Four leads leave a drone's arm tube and rise into the controller housing above it. We need a seal that also keeps them from chafing.

Datum is the axis of the passage, x outward along the arm. The tube is 40 mm across with a 3 mm wall. The passage is an 18 mm hole in the tube's top and another in the housing's floor. The floor's upper face is 4 mm above the tube's crown, and there is a gap of 2.5 mm between tube and housing.

Two 4.4 mm power leads go straight up to pads at x 3, y ±3.6. A 3 mm signal lead and a 2.4 mm lamp lead go up through a slot in the board, which spans x −10 to −1 and y ±5.5. The two small leads already have their plugs on.

Expect water jets, warm leads and vibration. 800 a year.

Because the small leads already have their plugs on, they can't be threaded through closed holes. So this is a disc with a 0.4 mm cut from each hole to the rim: each lead goes in sideways.

- **Material:** silicone, which stays soft and stands warm leads. The shape is flat, so it is laser-cut from sheet.
- **Outside:** 18.5 mm in an 18 mm hole. The squeeze shortens the rim by π × 0.5 = 1.57 mm and the four cuts take 4 × 0.4 = 1.6 mm, so they barely meet, and the leads press them apart. Neutral-curing silicone sealant therefore goes into the cuts and round the rim.
- **Thickness:** 8 mm. Flush with the housing's floor, it crosses the gap and reaches 4 mm below the tube's crown. At the sides the edge of the tube's hole lies 20 − √(20² − 9²) = 2.14 mm below the crown, so a 6 mm disc would end 0.14 mm above the tube there and leave a way in for water. This one stands 1.86 mm deep in the tube's hole even at the sides, and one piece joins both holes.
- **Lead holes:** each is 0.3 mm under its lead, to grip it. The power holes lie directly under their pads. The small leads are at x −3.4, y ±2.6, under the slot. At least 2.5 mm of rubber is left between holes and to the rim.

The part in CadQuery (millimetres):

```python
"""Lead grommet. Joins tube and housing, and grips the four leads."""

import math
import cadquery as cq

GRIP_SQUEEZE = 1
CUT_W = 0.4
DUCT_D = 18
DUCT_L = 8  # reaches into the tube's hole even at its low sides
DUCT_POWER, DUCT_SIGNAL, DUCT_LAMP = (3, 3.6), (-3.4, -2.6), (-3.4, 2.6)
POWER_LEAD = 4.4
SIGNAL_LEAD = 3
LAMP_LEAD = 2.4
NIP = 0.3


def slit_bung(d, thick, leads):
    """A rubber disc with a hole for each lead (x, y, diameter) and a cut from each hole to the rim."""
    part = cq.Workplane("XY").circle(d / 2).extrude(thick)
    for x, y, lead in leads:
        hole = cq.Workplane("XY").center(x, y).circle((lead - NIP) / 2).extrude(thick)
        slit = (
            cq.Workplane("XY")
            .box(d, CUT_W, thick, centered=(False, True, False))
            .rotate((0, 0, 0), (0, 0, 1), math.degrees(math.atan2(y, x)))
            .translate((x, y, 0))
        )
        part = part.cut(hole).cut(slit)
    return part


leads = [(*DUCT_SIGNAL, SIGNAL_LEAD), (*DUCT_LAMP, LAMP_LEAD), *[(DUCT_POWER[0], s * DUCT_POWER[1], POWER_LEAD) for s in (-1, 1)]]

result = slit_bung(DUCT_D + GRIP_SQUEEZE / 2, DUCT_L, leads)
```
